Tall cameras on a drone's camera shelf need support behind them, higher than the plastic wall beside them, which ends about 32 mm up. This upright piece gives it, to at least 45 mm above the shelf. Datum is the shelf's top, at the piece's own centre line.

A plastic block 19 mm high and 24 mm wide stands behind it, 4.76 mm back from the plane that the camera leans on. Two M3 screws come through that block from the rear, 6 mm left and right of centre and 5 mm up, with no room for nuts in front. In a hard landing the camera pushes with 4.4 N, and a knock on the way out of the travel case puts 10 N on the top. Ten are wanted each year.

With no room for nuts, the piece itself must hold the threads, and that decides plate over thin sheet. Aluminium plate of 4.76 mm fills the gap to the camera's plane exactly and gives an M3 thread nine turns.

I laser the outline, then drill and tap the two holes. It is 23 mm wide, just inside the block, and 51 mm tall. The top corners are rounded by 3 and 7 mm, since hands and camera straps pass there.

A window 9 x 27 mm takes out weight and leaves 7 mm on each side. At the top of the block the 10 N knock acts on a lever of 32 mm, and 320 N mm on those two sides gives about 6 MPa. Strength is no concern; the thickness is there for the thread and the fit.

CAD program (OpenSCAD, mm):

```openscad
// Camera frame, drawn lying flat: y is the height above the shelf, and z = 0 is the face toward the camera.

$fn = 96;

M3 = 3;
FRAME_W = 23;
FRAME_H = 51;
FRAME_WINDOW = [9, 27];
FRAME_WINDOW_Z = 32;
FRAME_T = 4.76;  // 3/16 inch plate
FRAME_SCREW_X = 6;
FRAME_SCREW_Z = 5;

TOP_DROP = 3;  // the top edge falls this much toward -x
WINDOW_R = 3;
eps = 0.01;

// A circle of radius r that touches the sloping top edge, centred at x.
module top_corner(x, r) {
    slope = TOP_DROP / FRAME_W;
    edge_y = FRAME_H - slope * (FRAME_W / 2 - x);
    translate([x, edge_y - r * sqrt(1 + slope * slope)])
        circle(r);
}

module plan() {
    hull() {
        for (side = [-1, 1])
            translate([side * (FRAME_W / 2 - 1), 1])
                circle(1);
        top_corner(FRAME_W / 2 - 3, 3);
        top_corner(-FRAME_W / 2 + 7, 7);
    }
}

module frame() {
    difference() {
        linear_extrude(FRAME_T)
            plan();

        translate([0, FRAME_WINDOW_Z, -eps])
            linear_extrude(FRAME_T + 2 * eps)
                offset(r = WINDOW_R)
                    square([FRAME_WINDOW[0] - 2 * WINDOW_R, FRAME_WINDOW[1] - 2 * WINDOW_R], center = true);

        for (x = [-FRAME_SCREW_X, FRAME_SCREW_X])
            translate([x, FRAME_SCREW_Z, -eps])
                cylinder(h = FRAME_T + 2 * eps, d = M3);
    }
}

frame();
```
